The drive head of a spray lance is a U-shaped sheet housing. This part closes its open side. Positions are (across, up): across from the lance's axis, up from the housing's floor.

- Housing: −53 to 62 across, 0 to 234 up, 3 mm sheet, welded.
- A motor unit enters from outside, filling 10.5 to 57.5 across and 11 to 106 up; below 52 up it keeps to 11.5 to 51.5 across. Its 20 mm wide belt must be lifted over its top as it enters, and crosses this wall at −13 or more.
- Four leads pass at −24 to −4 across, 36 to 56 up. Two more need a grommet with a 14 mm hole near 120 up.
- A cover seals on the outer face with foam. Its rear rim bears at 58.5 to 60 across. Below the floor, down to −98, it encloses terminals and a socket shelf that this part carries.
- Spray outdoors; painted. 20 a year.

A flat 3 mm plate in S235, as thick as the housing, welds to it and is painted with it. It is 115 mm wide and 334 mm high. It runs from the housing's top to 100 mm below the floor, where terminals and shelf are mounted.

One window serves motor, belt and leads. It starts at 10 up, 1 mm under the motor unit, and ends at 58 across, 0.5 mm beside it. That leaves a 4 mm strip at the rear, just where the cover's rim presses on the foam.

Above the motor the window rises to 127, which gives the 20 mm belt 21 mm to pass. This taller part begins at −18. To its left the window stops at 112, so there is room for the 14 mm grommet hole at (−30, 122).

Laser cutting makes all of it in one pass. The window's corners are rounded by 4 mm. The plate is too long for the tumbler, so its outline, window and grommet hole get a ground 0.3 mm chamfer on both faces. With the outline alone chamfered, the window's edges would stay sharp from the laser, though hands and belt pass through it and four leads lie in it. At the rear the window's chamfer ends at 58.3 across, 0.2 mm short of the cover's rim. The grinding is done before the plate is welded in, while both faces are in reach.

The part in build123d (millimetres):

```python
"""Side plate, lying flat: X runs across from the lance's axis, Y up from the housing's floor, and the outer face is at Z = 3."""

from build123d import *

SHEET_BREAK = 0.3
HEAD_FRONT = -53
HEAD_REAR = 62
WALL_T = 3
WALL_H = 234
HEAD_Y, HEAD_DEPTH = (HEAD_FRONT + HEAD_REAR) / 2, HEAD_REAR - HEAD_FRONT
SIDE_WINDOW = (-29, 58, 10, 112)
GASKET_MARGIN = 2
SIDE_BOTTOM = -98
LEAD_HOLE = (-30, 122, 14)
BELT_W = 20
BELT_Z = 84
BELT_WAY = (-18, BELT_Z + 2 * BELT_W + 3)  # from this X the window rises to this Y, so that the belt lifts over the motor pulley's flange
bevelled = True

(y0, y1, z0, z1), (step, top) = SIDE_WINDOW, BELT_WAY
with BuildSketch() as window:
    Polygon((y0, z0), (y1, z0), (y1, top), (step, top), (step, z1), (y0, z1), align=None)
    fillet(window.vertices(), 4)
with BuildPart() as part:
    with BuildSketch() as plate:
        with Locations((HEAD_Y, SIDE_BOTTOM - GASKET_MARGIN)):
            Rectangle(HEAD_DEPTH, WALL_H - SIDE_BOTTOM + GASKET_MARGIN, align=(Align.CENTER, Align.MIN))
        fillet(plate.vertices().group_by(Axis.Y)[0], 2)
        add(window.sketch, mode=Mode.SUBTRACT)
        with Locations(LEAD_HOLE[:2]):
            Circle(LEAD_HOLE[2] / 2, mode=Mode.SUBTRACT)
    extrude(amount=WALL_T)
    if bevelled:
        chamfer([edge for face in part.faces().filter_by(Axis.Z) for edge in face.edges()], SHEET_BREAK)  # the window's too: hands, belt and leads pass through it

result = part.part
```
